When a racing aircraft lands nose first, its 226 g battery must not reach the camera. This part stands between them, across the pod.

From the centre plane (Y) and the chord plane (Z), in mm:
- The battery, 34 wide and 32 high, centred on both planes, lies against the rear face. At 20 g it pushes forward with 44 N.
- In front, the removable nose bears with two foam plugs, each 17 wide and 31 high, centred on Y ±34, Z 0.
- The nose is held by magnets, 5 across and 2 thick, one on each plug's centre.
- Below is a 2 thick plywood tray, top at Z −16, with slots at Y ±12 for tabs 8 wide. Above is a foam ceiling at Z 16.
- Two flat video leads, each three cores of 1.1, pass at Y 22, and one comes back at Y −22. They are laid in from above.
- Room across at mid-height: about 95.
- 5,000 a year.

The battery pushes in the middle and the nose's plugs hold at the sides, so this is a short beam. Between the plugs' inner edges it spans 51 mm, and 44 N spread over 34 mm gives 374 N·mm.

I cut it from 3 mm plywood by laser. At full height its section modulus is 32 × 3² / 6 = 48 mm³, so it sees 8 MPa, well within plywood's strength.

It is 88 mm wide, which covers both plugs, and 32 mm high to fill the space between tray and ceiling. Two tabs drop into the tray.

The leads lie in notches 6 mm wide and 10 mm deep, open at the top. A closed hole would mean threading the connectors through. The notches stand beyond the battery's edge, where the bending moment has fallen.

The magnets are glued into 5.2 mm holes that go right through, because a laser can't cut a blind seat.

CAD program (CadQuery, mm):

```python
"""Bulkhead. Stops the battery short of the camera, and holds the nose by two magnets. The video leads lie in its notches. Drawn flat: its X and Y are the aircraft's Y and Z."""

import cadquery as cq

RIGHT, LEFT = 1, -1
SIDES = (RIGHT, LEFT)
GLUE = 0.1  # bond line
PLY = 2
THICK_PLY = 3
FLOOR_Z, CEILING_Z = -18, 16
NOSE_PLUG_Y = 34
MAGNET_D = 5
TAB_L = 8
BULKHEAD_W, BULKHEAD_TAB_Y, BULKHEAD_NOTCH_Y, BULKHEAD_NOTCH_W, BULKHEAD_NOTCH_Z = 88, 12, 22, 6, 6
TRAY_Z = FLOOR_Z + PLY
PLUG_Z = (CEILING_Z + TRAY_Z) / 2

notches = (
    cq.Workplane("XY")
    .pushPoints([(side * BULKHEAD_NOTCH_Y, CEILING_Z) for side in SIDES])
    .rect(BULKHEAD_NOTCH_W, 2 * (CEILING_Z - BULKHEAD_NOTCH_Z))
    .extrude(THICK_PLY)
    .edges("|Z")
    .fillet(2)
)

bulkhead = (
    cq.Workplane("XY")
    .moveTo(0, PLUG_Z)
    .rect(BULKHEAD_W, CEILING_Z - TRAY_Z)
    .extrude(THICK_PLY)
    .edges("|Z")
    .fillet(5)
    .pushPoints([(side * BULKHEAD_TAB_Y, TRAY_Z - PLY / 2) for side in SIDES])
    .rect(TAB_L, PLY)
    .extrude(THICK_PLY)
    .cut(notches)
    .pushPoints([(side * NOSE_PLUG_Y, PLUG_Z) for side in SIDES])
    .circle(MAGNET_D / 2 + GLUE)
    .cutBlind(THICK_PLY)
)

result = bulkhead
```
